Design the straight middle of a robot's forearm, between the elbow's and the wrist's end fittings. 2,000 are needed a year.

- The fittings' shoulders stand 249.1 mm apart, are Ø75 outside, and the tube should be flush with them
- Each fitting enters by 28 mm: a knurled land Ø71.48 for the first 4 mm, then a lap Ø71.16 that is bonded
- The adhesive wants a gap of about 0.1 mm
- The lands must make electrical contact, as the tube carries the protective earth
- Bending up to 150 N m, the elbow gear's peak
- Wires run through it; hose ties grip it outside
- Oil mist; the outside is handled and seen

Drawn 6063-T6 tube, Ø75 × 2, already has the outside and most of the bore. Only the ends need the lathe.

Each mouth is bored to Ø71.4 for 29 mm, because the drawn bore is neither round nor close enough for a glue line. That gives 0.12 mm of glue all round the lap and 0.04 mm of bite for the knurled land. The extra millimetre of depth keeps the lap's end off the step. A 0.4 mm chamfer leads the fitting in.

The wall left at the mouths is 1.8 mm. At 150 N m it sees 150,000 × 37.5 / 277,000 = 20 MPa, so strength is no concern. The faces are turned square, since they set the distance between the fittings. The tube is anodised, with the mouths masked: the coating would insulate the lands and cut the earth.

The model, in CadQuery:

```python
"""Forearm tube."""

import cadquery as cq

FOREARM = 392.25
WRIST_STEP = 94.65
LEAD = 0.4  # lead-in chamfer

BEND_SEAM = dict(rim=2.2, band=6.8)
SMALL_SEAM = dict(rim=1.7, band=5.8)
SMALL = dict(port=WRIST_STEP - 48)
FORE_TUBE = dict(r=37.5, wall=2)
TUBE_END = dict(ring=2, lap=28, mouth=0.2, fore_flare=8, collar=5)
BEND = dict(exit=63)


def profile(points):
    """A half section through (radius, z), to be revolved about Z."""
    return cq.Workplane("XZ").polyline(points).close()


def end_length(seam, flare):
    return seam["rim"] + seam["band"] + TUBE_END["ring"] + (flare + TUBE_END["collar"] if flare else 0)


ELBOW_END = end_length(BEND_SEAM, TUBE_END["fore_flare"])
WRIST_END = end_length(SMALL_SEAM, 0)
FORE_TUBE["long"] = FOREARM - BEND["exit"] - SMALL["port"] - ELBOW_END - WRIST_END


def mouth_r(tube):
    return tube["r"] - tube["wall"] + TUBE_END["mouth"]


def arm_tube_outline(tube):
    """Both mouths are bored for the laps."""
    r, deep = mouth_r(tube), TUBE_END["lap"] + 1
    mouth = [(r + LEAD, 0), (r, LEAD), (r, deep), (tube["r"] - tube["wall"], deep + 1)]
    return [(tube["r"], 0), (tube["r"], tube["long"]), *[(radius, tube["long"] - z) for radius, z in mouth], *mouth[::-1]]


result = profile(arm_tube_outline(FORE_TUBE)).revolve(360, (0, 0, 0), (0, 1, 0))
```
